This is the upper crosspiece between the two columns of a patient lift. All positions are from its middle.

- Columns: 416 mm apart inside, 40 mm deep front to back.
- Lift actuator: hangs from two 4 mm steel lugs at 12 mm either side of the middle, which lap the front face and the underside. Its pin is 54 mm ahead of the member's centreline. It pulls down with up to 3,000 N.
- Guide rod pads: each lies flat across a column's front and the member's. On the member each takes two M5 screws, at 182 mm to the side and 17 mm above and below the middle.
- Stop-button station on top: two M5 screws, 82 and 178 mm towards the wearer's right.

The inside can't be reached once the columns are on. Indoor use; 60 a year.

A length of box tube does this job with no tooling: sawn to 416 mm from S235 and welded between the columns. It is 40 mm deep like the columns, so the front faces are flush and the rod pads lie flat across both, once the weld that runs up the front under each pad is ground flush.

The height comes from the pad screws. Blind rivet nuts give an M5 thread that I can fit from outside, and they need 7 mm holes. At 34 mm pitch these span 41 mm, and a 50 mm tube with 4 mm corners has 42 mm of flat.

Taken as simply supported, the member sees 3,000 N x 416 mm / 4 = 312 N·m. With a 1.5 mm wall and the rounded corners that is 85 MPa, a little over a third of yield. The pin's offset adds a twist of 162 N·m, which the closed section takes at about 14 MPa. Two more 7 mm holes in the top take the station.

The part in FreeCAD (millimetres):

```python
"""Top member."""

import FreeCAD as App
import Part
from FreeCAD import Vector

TUBE_R = 4
TUBE_WALL = 1.5
COLUMN_X = 238
COLUMN_W = 60
COLUMN_D = 40
RIVET_NUT_D = 7
MEMBER_H = 50
MEMBER_L = 2 * COLUMN_X - COLUMN_W
ROD_X = 210
ROD_PAD_PITCH = 34
STATION_X, STATION_PITCH = -130, 96  # stop button, and keys for the lift and for walking
Y = Vector(0, 1, 0)
Z = Vector(0, 0, 1)


def level(points, z):
    return [Vector(x, y, z) for x, y in points]


def hole(d, depth, way, points):
    return [Part.makeCylinder(d / 2, depth, p, way) for p in points]


def rounded_bar(w, h, r, length):
    """A bar along X, centred on the origin, with its long edges rounded."""
    bar = Part.makeBox(length, w, h, Vector(-length / 2, -w / 2, -h / 2))
    return bar.makeFillet(r, [e for e in bar.Edges if e.BoundBox.XLength > length / 2])


def box_tube(w, h, wall, r, length):
    outer = rounded_bar(w, h, r, length)
    inner = rounded_bar(w - 2 * wall, h - 2 * wall, r - wall, length)
    return outer.cut(inner)


wall = TUBE_WALL
spots = [(STATION_X + k * STATION_PITCH / 2, 0) for k in (-1, 1)]

part = box_tube(COLUMN_D, MEMBER_H, wall, TUBE_R, MEMBER_L)
part = part.cut(hole(RIVET_NUT_D, wall, Y, [Vector(s * (2 * ROD_X - COLUMN_X), -COLUMN_D / 2, k * ROD_PAD_PITCH / 2) for s in (-1, 1) for k in (-1, 1)]))
part = part.cut(hole(RIVET_NUT_D, wall, -Z, level(spots, MEMBER_H / 2)))

result = part.removeSplitter()
Part.show(result)
```
